In an exoskeleton's right pelvic arm, one piece ties the hip drive to the elbow that comes round from the back. Seen from the side, take the hip axis as origin and a line leaning 41° rearward from upright. The drive stands on four M4 feet, 37 mm either side of that line, 66 and 108 mm up it. Its circuit board, 56 × 66 mm, is centred 88 mm up and sinks below the feet. Two M3 screws, 34 mm either side at the same height, slide with the motor from 1.5 mm below it to 2.5 mm above and must stay reachable from the wearer's side. The elbow's flat foot has M5 threads 110, 100, 110 and 98 mm rearward and 85, 105, 120 and 120 mm up. Feet and foot end in one plane, with at least 6 mm free toward the wearer. A liner is fixed on that side by three M3 screws, 37 mm either side of the line at 77 mm up it, and on the line at 138 mm. As the leg turns, a rail passes over the rear end, 129 mm above the hip axis. At the drives' peak the leg twists the joint with 41 Nm. A 4 mm cable comes over the top edge 70 mm rearward, then runs down the wearer's side and past the circuit board's upper end, 15 mm forward of the line. Fifty are needed a year.

Drive and elbow end in the same plane, so a flat plate can join them. I have it cut by water jet from 6 mm 7075, because a laser leaves fine cracks in this alloy's edges, and drill the holes; three are tapped M3 for the liner. The thickness just fills the space toward the wearer, and the twist needs all of it.

The front end is a fork. Its tines are 15.5 mm wide at their tips and run under the drive's feet, 59 mm apart, which leaves 1.5 mm on each side of the circuit board, and 0.8 mm at its upper corners, where the root is rounded. A notch in each tine opens the way to the M3 screw and leaves about 10 mm of metal beside it.

The fork's root, 126 mm up the line, is where the twist gathers, so its corners have an 8 mm radius. I estimate about 380 MPa there at 41 Nm, against a yield near 500, and that is to be tested. The peak comes back again and again, though, and under endless reversals 7075 bears only about 160 MPa, so the test must repeat the load.

At the rear the plate laps the elbow's foot with four countersunk M5 screws. The top edge is straight where the cable crosses, so a push-on rubber strip can cover it. The strip ends 90 mm rearward, short of the rail. A second one, 16 mm long, covers the fork's root where the cable crosses that.

CAD program (FreeCAD, mm):

```python
"""Right arm plate, drawn as the left one and mirrored. The hip axis passes through x = 2, z = 881; rearward is -x, up is z, and the wearer is toward +y."""

import math

import FreeCAD as App
import Part
from FreeCAD import Vector

HIP = (-2, -158, 881)  # left hip axis, at a point 12 mm from the plane of the feet toward the wearer
POD_TILT = 41
MOTOR_S = 88
FOOT_W = 12
FEET = [(t, s) for t in (-37, 37) for s in (66, 108)]
FORK_HALF = 45
LINER_SCREWS = [(-37, 77), (37, 77), (0, 138)]
ARM_PLATE_T = 6
ARM_PLATE_END = 114.5
ARM_FORK_ROOT = (126, 8)  # its place and the radius of its corners
ARM_FOOT_SCREWS = [(108, 966), (98, 986), (108, 1001), (96, 1001)]  # x, z
TURN_Z = (1010, 1057)  # lower and upper face of the rail that passes over the rear end
CLEAR = {2.5: 2.9, 3: 3.4, 4: 4.5, 5: 5.5, 6: 6.6}


def outline(*corners):
    """A polygon; a third number rounds that corner."""
    points, runs = [Vector(c[0], c[1], 0) for c in corners], []
    for k, corner in enumerate(corners):
        p = points[k]
        a = (points[k - 1] - p).normalize()
        b = (points[(k + 1) % len(points)] - p).normalize()
        r = corner[2] if len(corner) > 2 else 0
        if r:
            half = a.getAngle(b) / 2
            reach = r / math.tan(half)
            runs.append([p + a * reach, p + (a + b).normalize() * (r / math.sin(half) - r), p + b * reach])
        else:
            runs.append([p])
    edges = []
    for before, run in zip(runs[-1:] + runs, runs):
        if (before[-1] - run[0]).Length > 1e-6:
            edges.append(Part.LineSegment(before[-1], run[0]).toShape())
        if len(run) > 1:
            edges.append(Part.Arc(*run).toShape())
    return Part.Face(Part.Wire(edges))


def holes(points, d, z0, z1):
    return [Part.makeCylinder(d / 2, z1 - z0, Vector(x, y, z0)) for x, y in points]


def sunk(points, d, face, depth):
    """Countersunk holes for ISO 10642 screws, from the level face upward."""
    rim, r = 1.12 * d + 0.05, CLEAR[d] / 2
    tools = []
    for x, y in points:
        at = Vector(x, y, face)
        tools.append(Part.makeCone(rim, r, rim - r, at).fuse(Part.makeCylinder(r, depth, at)))
    return tools


def fork(*onward, root):
    """The end of a plate that lies on a drive's feet, round the driver board; two notches lead to the motor's screws."""
    tine = [(FORK_HALF, 59, 4), (29.5, 59, 3), (29.5, MOTOR_S - 4, 1), (37, MOTOR_S - 4, 3), (37, MOTOR_S + 4, 3), (29.5, MOTOR_S + 4, 1), (29.5, *root)]
    return outline(*[(-t, s, r) for t, s, r in tine], *tine[::-1], *onward)


ARM_PLATE_Y = HIP[1] - FOOT_W  # its outer face
IN_SIDE_VIEW = App.Placement(Vector(HIP[0], HIP[2], 0), App.Rotation(Vector(0, 0, 1), -POD_TILT))
ARM_FOOT_Z = (957, TURN_Z[0] - 2)
ARM_PLATE_TOP = (48, ARM_FOOT_Z[1] + 2), (ARM_PLATE_END, ARM_FOOT_Z[1])


def arm_plate_blank():
    """In x and z: a fork under the drive, and a lap for the elbow's foot."""
    def into(x, z, r):
        p = IN_SIDE_VIEW.inverse().multVec(Vector(x, z, 0))
        return p.x, p.y, r

    face = fork(
        (FORK_HALF + 4.5, 106, 20),
        into(ARM_PLATE_END, 944, 10),
        into(*ARM_PLATE_TOP[1], 3),
        into(*ARM_PLATE_TOP[0], 20),
        (-FORK_HALF - 3, 108, 30),
        root=ARM_FORK_ROOT,
    )
    return face.transformed(IN_SIDE_VIEW.toMatrix())


def in_side_view(points):
    moved = [IN_SIDE_VIEW.multVec(Vector(t, s, 0)) for t, s in points]
    return [(p.x, p.y) for p in moved]


def make_left_arm_plate():
    """Lies flat, with the side view in XY and its outer face up."""
    inner = -ARM_PLATE_Y - ARM_PLATE_T
    blank = arm_plate_blank()
    blank.translate(Vector(0, 0, inner))
    plate = blank.extrude(Vector(0, 0, ARM_PLATE_T))
    return plate.cut(
        holes(in_side_view(FEET), CLEAR[4], 150, 180)
        + holes(in_side_view(LINER_SCREWS), 3, 150, 180)
        + sunk(ARM_FOOT_SCREWS, 5, inner, ARM_PLATE_T)
    )


def make_right_arm_plate():
    """Mirrored flat, then stood up in XZ."""
    side = App.Placement(Vector(0, 0, 0), App.Rotation(Vector(1, 0, 0), 90))
    flat = make_left_arm_plate().mirror(Vector(0, 0, 0), Vector(1, 0, 0))
    return flat.transformed(side.toMatrix())


result = make_right_arm_plate()
Part.show(result)
```
